We need the upper shell of a small pet robot. It covers the wheels, carries the head and seats a lift-off treat module. Datum: floor under the axle's middle; x to the tail, z up.

- Chassis: seam z=24.5, radius 84 about x=53.5, nose to x=-54.5; posts at (-30,±45.5,50), (62,±61,35), (116,±35,35).
- Tyres: Ø75 about z=37.5, |y|=58–82.
- Module: rests at z=45.3; cup Ø82 at x=59 down to z=34; feet Ø3.4 at (29.5,±18.5), (88,±24) to z=27.4; chute 22 square at x=34; contacts at (59,14). A switch on the chassis reaches up to the cup at (59,32).
- Module hooks: 6 wide, radius 69.7–76 about x=53.5, 86° either side of the tail. Lock knobs Ø5.6 slide 6.6 there at z=33.5, on sliders 9 high and 1.6 thick with their inner face at radius 78; the shell guides their tops.
- Head: frame at (-23,±41.3,78); carrier at (2,±28,83.5), (-11,±49,83.5).
- Speaker 25x15, 59° left of the tail, z=35.6.
- Infrared receivers: |y|=8.5–20 in the tail, behind a flush window 1.4 thick and 120 wide, from z=33.7 up to the deck.
- Charging pads: in the belly at (106.4,±46), upper face at z=19.5; the shell backs them from above.

Pets lean on it with 30 N. Yearly need: 50,000.

One PC-ABS moulding makes apron, arches, deck and module well, so no seam crosses the visible top. Most walls are 1.8 mm. The core forms the inside and the arches; slides form the grilles, the knob windows and the tail openings.

The wheel openings have a radius of 40 mm and leave at least 2 mm round the tyre's tread; the wall beside its inner face leaves 1.8 mm at the axle and 1.4 mm near the top. The well is 83 mm across at its floor, at least 0.5 mm clear of the cup all round, and its floor lies 0.5 mm below the cup. The module therefore rests on the deck and not on two levels at once. Pockets take its feet, and windows pass its hooks, chute and contacts, and the chassis's switch.

Six bosses inside take screws from the chassis. Hollow posts in front take screws up into the head's carrier, so none shows.

Both sides carry the same pattern of 120 grille points. Only 63 at the speaker are open, with 1 mm holes; the rest are dimples 0.8 mm deep that keep dust out. Of the 80 points in the ten columns nearest the tail, 17 would miss the speaker and let dust into the body: the lowest row, at z=27.4, lies below its edge at 28.1, and the column nearest the tail would come out 13 mm from its middle, beyond its end at 12.5. These are therefore dimples too, which leaves nine columns of seven holes.

CAD program (CadQuery, mm):

```python
"""Upper body. Apron, wheel arches and deck, with the well that takes the module."""

import math
import cadquery as cq

WALL, THIN, RIB, DRAFT = 1.8, 1.6, 1.3, 0.6
PILOT_D = 1.7
PILOT_L = 6
CLEAR_D = 2.5
BOSS_D = 4.5
LONG_PILOT = 8.3
WELL_D, WELL_OUT = 4.9, 7.7  # a screw head's well, and the hollow post round it
SNUG_PLAY, FREE_PLAY, FREE_D = 0.2, 0.9, 3  # a boss's room in a socket that locates and in one that doesn't, and the latter's screw hole
CORNER_R = 0.9
GATE_ROOM = 0.55
AXLE_Z, BELLY_Z, SEAM_Z, DECK_Z = 37.5, 19.3, 24.5, 45.3
DRUM_X, DRUM_R, DRUM_LEAN = 53.5, 84, 2.8
BROW_Z = 108  # the head's half outline at the seam and at the brow, from the nose round to the back
NOSE_LOW = [(-54.5, 0), (-52.4, 22), (-46, 42), (-33, 59), (-15, 66.5), (1, 60), (10, 42), (14.5, 21), (16, 0)]
NOSE_HIGH = [(-41, 0), (-39.3, 20), (-34.3, 38), (-25, 53), (-12, 59.3), (0.8, 54.5), (9.3, 40), (13.6, 21), (15, 0)]
RIDGE_AT, RIDGE_R, RIDGE_SLOPE, RIDGE_BLEND = (1.2, 36.8), 44.5, 43.5, 4
ARCH_X, ARCH_R, ARCH_Y = 0.5, 40, 56.2
TAIL_HALF, TAIL_Z, TAIL_T = 60, 33.7, 1.4
DECK_BEVEL = 1.1  # on both sides of the seam between body and module
TAIL_EYE = (8.5, 20)
GRILLE_FIRST, GRILLE_STEP, GRILLE_COLUMNS, GRILLE_OPEN = 51, 1.76, 15, 10  # degrees from the tail
GRILLE_Z, GRILLE_PITCH, GRILLE_ROWS, GRILLE_D = 27.4, 1.9, 8, 1
HUB_HOLE = 7.8
SHELL_SCREWS = [(-30, 45.5, 50), (62, 61, 35), (116, 35, 35)]  # x, y and the height at which the shells meet
PAD_X = 107
PAD_Y = 46
PAD_T = 0.4
PAD_MIDDLE = PAD_X - 0.6
PAD_PROUD = 0.2
PINS_AT = (59, 14)
SAFETY_AT = (59, 32)
SPEAKER_WAY = -59
SPEAKER_R = 78.3
SPEAKER_Z = 35.6
SPEAKER_SIZE = (25, 15, 7)
GASKET_T = 3
LOCK_WAY, LOCK_Z, LOCK_TRAVEL, KNOB_D, KNOB_V = 86, 33.5, 6.6, 5.6, 84
SLIDER_V = 78
SLIDER_T = 1.6
SLIDER_H = 9
RAIL_HALF = 14.5
FORK_U = 5.5
HOOK_W = 6
HOOK_V = (69.7, 73, 76)
HATCH = [(-6, 38), (-37, 38), (-43, 24), (-46.5, 10)]
FRAME_EAR = (-23, 41.3)
FRAME_EAR_Z = 78
CARRIER_POSTS, CARRIER_FOOT_Z = [(2, 28), (-11, 49)], 83.5  # the inner pair locates the carrier
MODULE_GAP = 0.4
CUP_X, CUP_R, CUP_Z, SEAT_PLAY = 59, 41, 34, 0.5
FEET, FOOT_D, FOOT_Z = [(29.5, 18.5), (88, 24)], 3.4, 27.4  # taken off, the module stands on these, with its spring pins 1.2 clear
POCKET_R = 25
OUTLET_X = CUP_X - POCKET_R
CHUTE_W = 21.8


def tan(degrees):
    return math.tan(math.radians(degrees))


def polar(r, degrees, centre=(0, 0)):
    """The point at this distance and angle from a centre."""
    angle = math.radians(degrees)
    return centre[0] + r * math.cos(angle), centre[1] + r * math.sin(angle)


def both(*points):
    """Each point and its twin on the other side."""
    return [(p[0], side * p[1], *p[2:]) for p in points for side in (-1, 1)]


def group(*solids):
    """Several solids, to be cut or joined in one go."""
    return cq.Workplane().newObject([s for solid in solids for s in solid.solids().vals()])


def placed(solid, location):
    return cq.Workplane(obj=solid.val().moved(location))


def box(x0, x1, y0, y1, z0, z1):
    return cq.Workplane(origin=(x0, y0, z0)).box(x1 - x0, y1 - y0, z1 - z0, centered=False)


def rod(d, z0, z1):
    return cq.Workplane(origin=(0, 0, z0)).circle(d / 2).extrude(z1 - z0)


def cross_rod(d, y0, y1, z=0):
    return cq.Workplane("ZX", origin=(0, y0, z)).circle(d / 2).extrude(y1 - y0)


def turned(*profile):
    """An (r, z) profile turned about z."""
    return cq.Workplane("XZ").polyline(list(profile)).close().revolve(360, (0, 0, 0), (0, 1, 0))


def post(d, root, tip, draft=DRAFT):
    """A drafted boss or core pin, d across at its tip."""
    return turned((0, root), (d / 2 + abs(tip - root) * tan(draft), root), (d / 2, tip), (0, tip))


def pilot(mouth, way, depth=PILOT_L):
    """A drafted hole with a lead-in, running up (1) or down (-1) from its mouth."""
    r, taper = PILOT_D / 2, tan(0.7)
    return turned((0, mouth), (r + 0.3, mouth), (r + 2.5 * taper, mouth + way * 0.4),
                  (r - (depth - 2.9) * taper, mouth + way * depth), (0, mouth + way * depth))


def block(x0, x1, y0, y1, root, tip, r=0, draft=DRAFT):
    """A drafted rib, pad or pocket with these sizes at its tip."""
    height = abs(tip - root)
    grow = height * tan(draft)
    profile = cq.Sketch().rect(x1 - x0 + 2 * grow, y1 - y0 + 2 * grow)
    if r:
        profile = profile.vertices().fillet(r + grow)
    solid = cq.Workplane().placeSketch(profile).extrude(height, taper=draft)
    if tip < root:
        solid = solid.mirror("XY")
    return solid.translate(((x0 + x1) / 2, (y0 + y1) / 2, root))


def pair(*solids):
    """Features of the right side, and their mirror images."""
    return [*solids, *(s.mirror("XZ") for s in solids)]


def screw_well(floor, seat, top):
    """The hollow of a post that a screw enters from below: the head's well, the hole, and the socket for the other piece's boss."""
    snug = (BOSS_D + SNUG_PLAY) / 2
    return [post(WELL_D, floor - 0.1, seat), rod(CLEAR_D, seat - 1, top + 0.5),
            turned((0, top), (snug, top), (snug, top + 0.6), (BOSS_D / 2 + 0.4, top + 1.01), (0, top + 1.01))]


def screw_wells(places, floor):
    """The hollows of a wide pattern of posts: the first socket is snug, the second a slot that points at the first, and the others leave their bosses free."""
    (x0, y0, z0), (x1, y1, z1), *others = places
    slack, snug, free = FREE_PLAY - SNUG_PLAY, BOSS_D + SNUG_PLAY, BOSS_D / 2 + FREE_PLAY / 2
    socket = (
        cq.Workplane()
        .slot2D(snug + slack, snug)
        .workplane(offset=0.6)
        .slot2D(snug + slack, snug)
        .workplane(offset=0.41)
        .slot2D(snug + 0.6 + slack, snug + 0.6)
        .loft(ruled=True)
        .rotate((0, 0, 0), (0, 0, 1), math.degrees(math.atan2(y1 - y0, x1 - x0)))
        .translate((x1, y1, z1))
    )
    hollows = [*(s.translate((x0, y0, 0)) for s in screw_well(floor, z0 - WALL, z0)), socket]
    hollows += [turned((0, 0), (free, 0), (free, 0.6), (free + 0.2, 1.01), (0, 1.01)).translate((x, y, z)) for x, y, z in others]
    return hollows + [s.translate((x, y, 0)) for x, y, z in places[1:] for s in (post(WELL_D, floor - 0.1, z - WALL), rod(FREE_D, z - WALL - 1, z + 0.5))]


def blend(solid, one, other, r=CORNER_R):
    """A solid with the edges rounded in which the skins of two others meet."""
    skins = one.shells().val(), other.shells().val()

    def on_both(edge):
        points = [cq.Vertex.makeVertex(*edge.positionAt(t).toTuple()) for t in (0.2, 0.7)]
        return all(skin.distance(p) < 0.01 for skin in skins for p in points)

    return solid.edges().filter(on_both).fillet(r)


def wall_r(z):
    return DRUM_R - (z - SEAM_Z) * tan(DRUM_LEAN)


def drum(inset, z0, z1):
    """The leaning round wall that the tail and the module share."""
    cone = cq.Solid.makeCone(wall_r(z0) - inset, wall_r(z1) - inset, z1 - z0)
    return cq.Workplane(obj=cone).rotate((0, 0, 0), (0, 0, 1), 180).translate((DRUM_X, 0, z0))


def ring_spline(ring):
    return cq.Edge.makeSpline(ring, periodic=True, parameters=[float(k) for k in range(len(ring) + 1)])


def nose_points(inset, z):
    """The outline of apron and head at a height, from the back round the right side."""
    t = (z - SEAM_Z) / (BROW_Z - SEAM_Z)
    half = [cq.Vector(*low) * (1 - t) + cq.Vector(*high) * t for low, high in zip(NOSE_LOW, NOSE_HIGH)]
    ring = half[::-1] + [cq.Vector(p.x, -p.y) for p in half[1:-1]]
    curve = ring_spline(ring)
    along = [curve.tangentAt(float(k), mode="parameter") for k in range(len(ring))]
    return [p + cq.Vector(-a.y, a.x) * inset for p, a in zip(ring, along)]


def nose_wire(inset, z):
    return cq.Wire.assembleEdges([ring_spline([p + cq.Vector(0, 0, z) for p in nose_points(inset, z)])])


def nose(inset, z0, z1):
    return cq.Workplane(obj=cq.Solid.makeLoft([nose_wire(inset, z0), nose_wire(inset, z1)], True))


# where the wheel arch runs out into the deck, and the centre of the hollow between them
RIDGE_FOOT = math.degrees(math.asin((DECK_Z + RIDGE_BLEND - RIDGE_AT[1]) / (RIDGE_R + RIDGE_BLEND)))
RIDGE_HOLLOW = polar(RIDGE_R + RIDGE_BLEND, RIDGE_FOOT, RIDGE_AT)


def ridge(inset):
    """All that lies under the side line of the white body: visor edge, wheel arch and deck."""
    r, deck = RIDGE_R - inset, DECK_Z - inset
    touch = polar(r, 90 + RIDGE_SLOPE, RIDGE_AT)
    start = polar(-60, RIDGE_SLOPE, touch)
    return (
        cq.Workplane("XZ", origin=(0, 130, 0))
        .moveTo(*start)
        .lineTo(*touch)
        .threePointArc(polar(r, 90, RIDGE_AT), polar(r, RIDGE_FOOT, RIDGE_AT))
        .threePointArc(polar(-RIDGE_BLEND - inset, 45 + RIDGE_FOOT / 2, RIDGE_HOLLOW), (RIDGE_HOLLOW[0], deck))
        .lineTo(200, deck)
        .lineTo(200, -30)
        .lineTo(start[0], -30)
        .close()
        .extrude(260)
    )


def side_line(lift, inset):
    """The edges of the body's side line on the round wall, from inside the head over one arch and round the deck to the other."""
    def on_wall(p, side):
        x, z = p
        return cq.Vector(x, side * math.sqrt((wall_r(z) - inset) ** 2 - (x - DRUM_X) ** 2), z)

    arch = [polar(RIDGE_R + lift, 105 + (RIDGE_FOOT - 105) * k / 12, RIDGE_AT) for k in range(13)]
    hollow = [polar(lift - RIDGE_BLEND, RIDGE_FOOT + (90 - RIDGE_FOOT) * k / 6, RIDGE_HOLLOW) for k in range(7)]
    tail = cq.Vector(DRUM_X + wall_r(DECK_Z + lift) - inset, 0, DECK_Z + lift)
    deck = cq.Edge.makeThreePointArc(on_wall(hollow[-1], 1), tail, on_wall(hollow[-1], -1))
    return [*(cq.Edge.makeSpline([on_wall(p, side) for p in row], parameters=[float(k) for k in range(len(row))])
              for row in (arch, hollow) for side in (1, -1)), deck]


def seam_groove():
    """The V that bevels both body and module along their seam."""
    middle = MODULE_GAP / 2
    deep = DECK_BEVEL + middle
    rails = [side_line(middle, deep), *(side_line(middle + side * (deep + 0.8), -0.8) for side in (-1, 1))]
    flanks = [cq.Face.makeRuledSurface(*edges) for k in range(3) for edges in zip(rails[k - 1], rails[k])]
    ends = [cq.Face.makeFromWires(cq.Wire.makePolygon([rail[end].positionAt(0) for rail in rails], close=True)) for end in (0, 1)]
    return cq.Workplane(obj=cq.Solid.makeSolid(cq.Shell.makeShell([*flanks, *ends])).fix())


def hull():
    """The white upper body as one solid."""
    return drum(0, SEAM_Z, 90).cut(seam_groove()).union(nose(0, SEAM_Z, 90)).intersect(ridge(0))


def wheel_room():
    """What the right wheel takes out of the upper body."""
    return (
        cross_rod(2 * ARCH_R, 50, 125, AXLE_Z)
        .union(block(-ARCH_R, ARCH_R, 50, 125, 0, AXLE_Z, draft=1))
        .translate((ARCH_X, 0, 0))
        .intersect(block(-60, 60, ARCH_Y + (90 - AXLE_Z) * tan(DRAFT), 130, 0, 90))
    )


def tail_patch(inset, play=0):
    """The tail strip's patch of the round wall, from the outside in to this depth."""
    half, low = TAIL_HALF - play, TAIL_Z + play
    return (
        cq.Workplane("YZ", origin=(DRUM_X + 40, 0, 0))
        .polyline([(-half, low), (half, low), (half + 0.5, low + 20), (-half - 0.5, low + 20)])
        .close()
        .extrude(60)
        .edges("|X")
        .edges("<Z")
        .fillet(3)
        .cut(drum(inset, 20, 60))
    )


def on_drum(degrees, r=0, z=0):
    """A place on the round wall: z points out of it, y up."""
    return cq.Location(cq.Plane((*polar(r, degrees, (DRUM_X, 0)), z), (*polar(1, degrees + 90), 0), (*polar(1, degrees), 0)))


LOCK = cq.Location((DRUM_X, 0, 0), (0, 0, 1), LOCK_WAY - 90)  # the right lock: x (U in the sizes above) runs along the wall, y (V) outward
SPEAKER = on_drum(SPEAKER_WAY, SPEAKER_R, SPEAKER_Z) * cq.Location((0, 0, 0), (1, 0, 0), -DRUM_LEAN)


def grille_holes(side):
    """The speaker grille: open over the speaker, which is on the left, and dimples elsewhere."""
    for column in range(GRILLE_COLUMNS):
        for z in (GRILLE_Z + row * GRILLE_PITCH for row in range(GRILLE_ROWS)):
            x, y = polar(wall_r(z), side * (GRILLE_FIRST + column * GRILLE_STEP), (DRUM_X, 0))
            deep = WALL + 2.2 if side < 0 and 0 < column < GRILLE_OPEN and z > GRILLE_Z else 0.8  # the first column and the lowest row miss the speaker
            yield cq.Workplane(obj=cq.Solid.makeCylinder(GRILLE_D / 2, deep + 1, cq.Vector(x, y + side, z), cq.Vector(0, -side, 0)))


def knob_window():
    """The right lock's oblong window, running outward."""
    inner = KNOB_V - 3.4
    length, width, flare = LOCK_TRAVEL + KNOB_D, KNOB_D + 0.2, 2 * 6 * tan(5)
    window = (
        cq.Workplane(cq.Plane((0, inner, LOCK_Z), (1, 0, 0), (0, 1, 0)))
        .slot2D(length, width)
        .workplane(offset=6)
        .slot2D(length + flare, width + flare)
        .loft(ruled=True)
    )
    return placed(window, LOCK)


def tail_eyes():
    """The two openings behind the tail window."""
    inner = DRUM_X + DRUM_R - 9
    eye = block(*TAIL_EYE, TAIL_Z + 1.3, DECK_Z - 3, inner + 40, inner, 1.5)
    return pair(placed(eye, cq.Location(cq.Plane.named("YZ"))))


def lock_guide():
    """Over the right slider: a rib that bears on its top edge, and two forks with a lead-in."""
    top, middle, half = LOCK_Z + SLIDER_H / 2 + 0.15, SLIDER_V + SLIDER_T / 2, SLIDER_T / 2 + 0.15
    side = [(-half - 0.6, top - 2.4), (-half, top - 1.3), (0.02 - half, top), (half - 0.02, top), (half, top - 1.3), (half + 0.6, top - 2.4)]
    gap = cq.Workplane("YZ", origin=(-RAIL_HALF, 0, 0)).polyline([(middle + v, z) for v, z in side]).close().extrude(2 * RAIL_HALF)
    forks = [block(u - RIB / 2, u + RIB / 2, SLIDER_V - 1.3, 90, 50, top - 2.3).cut(gap) for u in (-FORK_U, FORK_U)]
    return [placed(s, LOCK) for s in (*forks, block(-9, 9, middle - 0.55, middle + 0.55, 50, top))]


def body_room():
    """The hollow under deck, arches and apron, round the module's well and the walls of the wheel wells; its corners are rounded."""
    roof, well_back, well_z = ridge(WALL), ARCH_X + ARCH_R, CUP_Z - SEAT_PLAY - WALL
    skirt = drum(WALL, SEAM_Z - 1, 90)
    well = post(2 * (CUP_R + SEAT_PLAY + THIN), 90, well_z).translate((CUP_X, 0, 0)).edges("<Z").fillet(CORNER_R + THIN)
    wall = block(-160, 220, ARCH_Y - 1.5, ARCH_Y, 90, AXLE_Z)
    span = box(-60, well_back + 1, ARCH_Y - 4, ARCH_Y + 3, AXLE_Z, 90)
    beside = roof.intersect(box(-70, 60, ARCH_Y - 8, ARCH_Y + 8, AXLE_Z, 90)).cut(wall)
    wheel_wall = span.cut(group(*(blend(cq.Workplane(obj=s), wall, roof) for s in beside.solids().vals())))
    room = blend(skirt.intersect(roof), skirt, roof).union(nose(WALL, SEAM_Z - 1, 90).intersect(roof)).cut(well)
    return blend(room, well, roof).cut(group(*pair(
        wheel_wall,
        block(well_back, well_back + 1.5, ARCH_Y - 1.5, 95, 90, AXLE_Z),
        block(well_back + 1, well_back + 4, ARCH_Y - 1.4, 95, 90, DECK_Z + 1),
    )))


seat_z = CUP_Z - SEAT_PLAY
speaker_seat = block(-SPEAKER_SIZE[0] / 2 - 1, SPEAKER_SIZE[0] / 2 + 1, 0.1, 6, -15, SPEAKER_SIZE[1] / 2 + 0.5)
solid = [
    *pair(*lock_guide()),
    tail_patch(TAIL_T + THIN + 2 * CORNER_R, -WALL).cut(drum(TAIL_T + THIN, SEAM_Z, DECK_Z - WALL).edges(">Z").fillet(CORNER_R)),
    placed(speaker_seat, SPEAKER * cq.Location((0, 0, GASKET_T - 0.95), (1, 0, 0), 90)),
]
solid += [post(BOSS_D, 90, z).translate((x, y, 0)) for x, y, z in both(*SHELL_SCREWS, (*FRAME_EAR, FRAME_EAR_Z - PILOT_L - 1.5))]
solid += [post(FOOT_D + 4.2, seat_z, FOOT_Z - 1.9).translate((x, y, 0)) for x, y in both(*FEET)]
room = body_room().cut(group(*solid))

part = hull().cut(room)
part = part.cut(group(
    *pair(wheel_room(), cross_rod(HUB_HOLE, ARCH_Y - 3, ARCH_Y + 1, AXLE_Z)),
    tail_patch(TAIL_T + 0.1),
    post(2 * (CUP_R + SEAT_PLAY), 90, seat_z).translate((CUP_X, 0, 0)).edges("<Z").fillet(CORNER_R),
    *(post(FOOT_D + 1.2, seat_z + 1, FOOT_Z - 0.4, 2).translate((x, y, 0)) for x, y in both(*FEET)),
))
part = part.cut(
    block(DRUM_X, DRUM_X + wall_r(TAIL_Z) - 0.5, -2.5, 2.5, TAIL_Z + 1, TAIL_Z + 0.1 - GATE_ROOM).cut(drum(TAIL_T + 0.1, 20, 60))
)  # for the tail window's gate

# what carries and locates the head
under = ridge(WALL / 2)
pegs = [(nose_points(WALL + 1.3, z)[k], z) for k, z in ((2, 83), (3, 84), (5, 75))]
part = part.union(group(
    *(post(BOSS_D, FRAME_EAR_Z - 6, FRAME_EAR_Z).translate((x, y, 0)) for x, y in both(FRAME_EAR)),
    *(post(WELL_OUT, CARRIER_FOOT_Z - 7, CARRIER_FOOT_Z + 1).translate((x, y, 0)).cut(under) for x, y in both(*CARRIER_POSTS)),
    *pair(*(post(2.2, z - 8, z).translate((p.x, p.y, 0)).cut(under) for p, z in pegs)),
))
part = part.cut(group(
    *(pilot(z, 1, LONG_PILOT + 7 * (z > DECK_Z)).translate((x, y, 0)) for x, y, z in both(*SHELL_SCREWS)),
    *(pilot(FRAME_EAR_Z, -1).translate((x, y, 0)) for x, y in both(FRAME_EAR)),
    *screw_wells([(x, y, CARRIER_FOOT_Z) for x, y in both(*CARRIER_POSTS)], CARRIER_FOOT_Z - 12),
))

# ribs that back the charging pads
foot = BELLY_Z - PAD_PROUD + PAD_T + 0.1
ribs = [block(-4.5, 4.5, -0.5, 0.5, DECK_Z - 1, foot), *(block(x - 0.5, x + 0.5, -3.5, 3.5, DECK_Z - 1, foot) for x in (-2.8, 2.8))]
part = part.union(group(*(rib.translate((x, y, 0)) for x, y in both((PAD_MIDDLE, PAD_Y)) for rib in ribs)))

# openings: head, outlet, module contacts, lock hooks, tail receivers, lock knobs
hatch = (
    cq.Workplane(origin=(0, 0, 46))
    .polyline([*HATCH, *((x, -y) for x, y in HATCH[::-1])])
    .close()
    .extrude(85 - 46)
    .edges("|Z")
    .fillet(2)
)
outlet = (CHUTE_W + 0.7) / 2
hook = block(-HOOK_W / 2 - 0.6, HOOK_W / 2 + 0.6, HOOK_V[0] - 0.7, HOOK_V[2] + 0.5, DECK_Z + 1, DECK_Z - 3, 0.6)
part = part.cut(group(
    hatch,
    block(-outlet, outlet, -outlet, outlet, seat_z - 3, seat_z + 1, 5).translate((OUTLET_X, 0, 0)),
    block(-7.8, 7.8, -3.6, 3.6, seat_z + 1, seat_z - 3, 1).translate((*PINS_AT, 0)),
    block(-3.6, 3.6, -3.6, 3.6, seat_z + 1, seat_z - 3, 1).translate((*SAFETY_AT, 0)),
    *pair(placed(hook, LOCK), knob_window()),
    *tail_eyes(),
))
part = part.cut(group(*grille_holes(-1), *grille_holes(1)))

result = part
```
